A climbing printer starts its work on a short column, and this is the upper length of it: the printer's first PLA layer goes straight onto its top face. It is glued into the lower length, whose top has a 20 mm square socket, 26 mm deep; from that joint, the top face must lie 170 mm up, and the outside must be 30 x 30 mm all the way, because rollers set 30.2 mm apart run over it. A clamp presses one face with 274 N, or 528 N at stall, and hangs 59 N on it. The room is dry and indoors, and two are needed a year.

New PLA has to bond to the top, so the piece is PLA as well. It is printed upside down: the top face lies on the bed and comes out flat for the first layer.

The body is 30 mm square and 170 mm long, with 0.5 mm chamfers along its corners. A 19.8 mm spigot leaves 0.1 mm a side for glue in the 20 mm socket. At 25 mm long it stops 1 mm short of where the socket narrows, so the shoulders meet first and set the height.

A 12 mm square hollow saves material and leaves 9 mm walls against the clamp. It stops 4 mm below the top, which closes the face for printing. In the print the hollow opens upward, so it needs no support.

The part in build123d (millimetres):

```python
"""Upper column."""

from build123d import *

CUT = Mode.SUBTRACT
COLUMN_TOP = 482
GLUE_GAP = 0.2
COLUMN = 30
FACE = COLUMN / 2
HANDOVERS = (227, 312)
STARTER_TOP = HANDOVERS[1]  # the column is two lengths on a spigot, to fit the shop's printer
SOCKET_SQ = 20
SPIGOT_L = 25
HOLLOW_SQ = 12


def block(x, y, z, mode=Mode.ADD):
    """A box between two values of x, of y and of z; a single value stands for plus and minus that much."""
    spans = [sorted(span) if isinstance(span, tuple) else (-span, span) for span in (x, y, z)]
    with Locations(tuple(low for low, _ in spans)):
        Box(*(high - low for low, high in spans), align=Align.MIN, mode=mode)


length = COLUMN_TOP - STARTER_TOP
spigot = SOCKET_SQ - GLUE_GAP
spigot_l = SPIGOT_L
socket = False
shift = (0, 0)

with BuildPart() as column:
    block(FACE, FACE, (0, length))
    chamfer(column.edges().filter_by(Axis.Z), 0.5)
    with BuildSketch(), Locations(shift):
        RectangleRounded(spigot, spigot, 2)
    extrude(amount=-spigot_l)
    chamfer(column.faces().sort_by(Axis.Z)[0].edges(), 0.8)
    block(HOLLOW_SQ / 2, HOLLOW_SQ / 2, (-spigot_l, length - 4), CUT)
    if socket:
        with BuildSketch(Plane.XY.offset(length)):
            Rectangle(SOCKET_SQ, SOCKET_SQ)
        extrude(amount=-SPIGOT_L - 1, mode=CUT)
        with BuildSketch(Plane.XY.offset(length - SPIGOT_L - 1)):
            Rectangle(SOCKET_SQ, SOCKET_SQ)
        with BuildSketch(Plane.XY.offset(length - SPIGOT_L - 6)):
            Rectangle(HOLLOW_SQ, HOLLOW_SQ)
        loft(mode=CUT)

result = column.part
```
